Four water-jet arms screw into a rotor that spins at up to 1,000 rpm, and each must be held at its exact angle about its own axis. One part should do this for all four; 40 a year. Take the rotor's flat underside as zero. Above it the rotor is 80 mm across, and below it a 40 mm boss continues; the underside between them is free for threads. The arms stand out at 90 degree spacing with their axes 12 mm up. Each has a flat, facing down, 6 mm below its axis and 10 mm long, centred 44 mm from the rotor's axis. Jet thrust passes through the arms' axes, so vibration is the main load, in dirty spray.

Each flat lies 6 mm above the rotor's underside, so a ring with a raised rim can press on all four at once. The rim is 6.03 mm high. When the screws pull the ring home, that extra 0.03 mm bends its 3 mm floor slightly, and the rim stays pressed on the flats.

The rim runs from 80.4 to 96 mm across, so it clears the rotor by 0.2 mm all round and covers most of each flat's length. The floor's 40.2 mm bore centres the ring on the boss. Four M4 screws on a 26 mm radius go into the underside, where their heads clear the boss.

Turning makes rim height and seat in one setting, which the 0.03 mm needs, and keeps the spinning ring balanced. I use 304 for the wet.

The part in build123d (millimetres):

```python
"""Key ring. Its rim presses on the inner flats of all four arms; z = 0 is the rotor body's underside."""

import math
from build123d import *

CLEAR = {3: 3.4, 4: 4.5, 5: 5.5, 6: 6.6, 8: 9, 10: 11}
BODY_D = 80
BODY_BOSS = 40
BOSS_H = 27
PORT_Z = 39
ARM_FLAT = 6
KEY_W = 8
KEY_T = 3
KEY_PROUD = 0.03
KEY_RING_SCREW_R = 26


def polar(r, angle):
    return r * math.cos(math.radians(angle)), r * math.sin(math.radians(angle))


def ring_of(r, count, start=0):
    return [polar(r, start + 360 * k / count) for k in range(count)]


def half_section(points):
    """The sketch of a turned shape from its corners (diameter, z), or (diameter, z, chamfer)."""
    plain, corners = [Vector(p[0] / 2, p[1]) for p in points], []
    for k, p in enumerate(points):
        near = (plain[k - 1], plain[(k + 1) % len(points)])
        corners += [plain[k] + (q - plain[k]).normalized() * p[2] for q in near] if len(p) > 2 else [plain[k]]
    with BuildSketch(Plane.XZ) as section:
        Polygon(*corners, align=None)
    return section.sketch


def turned(*points):
    revolve(half_section(points), Axis.Z)


KEY_RING_SCREWS = ring_of(KEY_RING_SCREW_R, 4, 45)

top, bore, outside = PORT_Z - BOSS_H - ARM_FLAT + KEY_PROUD, BODY_D + 0.4, BODY_D + 2 * KEY_W
with BuildPart() as ring:
    turned((BODY_BOSS + 0.2, -KEY_T), (outside, -KEY_T, 1), (outside, top, 0.5), (bore, top, 0.3), (bore, 0), (BODY_BOSS + 0.2, 0, 0.5))
    with Locations(*KEY_RING_SCREWS):
        Hole(CLEAR[4] / 2)

result = ring.part
```
